Green must fill a circuit breaker's window when its contacts are open and be gone when they are shut. The part that shows it rides with the contact mechanism on a 2 mm axle, turning about 23 degrees toward -x as the contacts close; from that axle (x up, y forward, z across from the breaker's middle) a 1.4 mm pin tail at (1.74, 9.85) carries it round, the mechanism's flat back lies at z -3.9, its own red arc (radius 13 to 14 mm, from 62 to 79 degrees with the contacts open, z -5.3 to -0.9) comes behind the window as they close, a fixed boss ends at z -5.4, and the window spans x -1 to 2 and z -5.2 to 0 behind a pane at y 14.15. It bears only its own inertia, indoors, in 500,000 breakers a year.

Colour is the whole job, so the part is moulded in green PBT-GF30 V0 and needs no paint. A flat plate 1.4 mm thick fills the space between the mechanism's back and the boss, with 0.1 mm to spare. It is parted on its flat back.

The axle's hole is 2.2 mm and the pin tail's 1.5 mm. With two holes 10 mm apart, the plate can't turn against the mechanism.

At its outer end an arc stands up from the plate to z 0.3, past the full depth of the window. Its outer radius of 14 mm leaves 0.15 mm to the pane. It runs from 80 to 98 degrees, which is x -1.9 to 2.4 and covers the window with the contacts open. After 23 degrees of turn its near edge is at x -2.9, out of sight. The plate's arm is then still in line with the window, but the mechanism's red arc stands before it up to x 1.2. From there to x 2 a sliver of the plate's green edge still shows, 10 to 13 mm behind the pane, so the green is not wholly gone and that need is missed. Trimming the plate can't cure it, as the ring round the axle's hole is itself in line with the window. The mechanism must get a red rib from its flat back to z -5.3, at x 5.3 to 6.3 and y 9 to 12 with the contacts open. With them shut it stands before the sliver, from x 0.2 to 2.3.

The part in OpenSCAD (millimetres):

```openscad
// Flag. The origin is on the axle, at the plate's flat back: z 0 here is z -5.3 from the breaker's middle.

$fn = 192;
eps = 0.01;

DRAFT = 0.5;
PLAY = 0.1;
RUN = 0.2;

AXLE_D = 2;
ARM = 10;
ARM_OFF = 80;
EYE = polar(ARM, ARM_OFF);  // the latch pin, from the main axle
EYE_R = 2.2;
CARRIER_LOW = -3.9;
FLAG_LOW = -5.3;
FLAG_R = 14;
FLAG_FROM = 80;
FLAG_TO = 98;
TAIL_D = 1.4;
TAIL_L = CARRIER_LOW - FLAG_LOW;

function polar(radius, angle) = radius * [cos(angle), sin(angle)];

// A moulded sector of a ring: all its sides lean inward by the draft on the way up.
module drafted_sector(inner, outer, start, end, height, draft = DRAFT) {
    slope = tan(draft);
    middle = (start + end) / 2;
    // the wedge's apex moves along its bisector, so that both flanks lean by the draft
    lean = polar(slope / sin((end - start) / 2), middle);

    intersection() {
        difference() {
            cylinder(h = height, r1 = outer, r2 = outer - height * slope);
            translate([0, 0, -eps])
                cylinder(h = height + 2 * eps,
                         r1 = inner - eps * slope,
                         r2 = inner + (height + eps) * slope);
        }
        multmatrix([[1, 0, lean[0], 0],
                    [0, 1, lean[1], 0],
                    [0, 0, 1, 0],
                    [0, 0, 0, 1]])
            translate([0, 0, -eps])
                linear_extrude(height + 2 * eps)
                    polygon([[0, 0], polar(2 * outer, start), polar(2 * outer, end)]);
    }
}

module arm() {
    linear_extrude(TAIL_L)
        difference() {
            union() {
                polygon([
                    polar(2, ARM_OFF + 90),
                    polar(2, ARM_OFF - 90),
                    EYE + polar(2, ARM_OFF - 90),
                    EYE,
                    polar(FLAG_R - 0.5, FLAG_FROM),
                    polar(FLAG_R - 0.5, FLAG_TO - 5)
                ]);
                circle(EYE_R);
                translate(EYE) circle(EYE_R);
            }
            circle((AXLE_D + RUN) / 2);
            translate(EYE) circle((TAIL_D + PLAY) / 2);
        }
}

union() {
    arm();
    drafted_sector(FLAG_R - 1, FLAG_R, FLAG_FROM, FLAG_TO, 0.3 - FLAG_LOW);
}
```
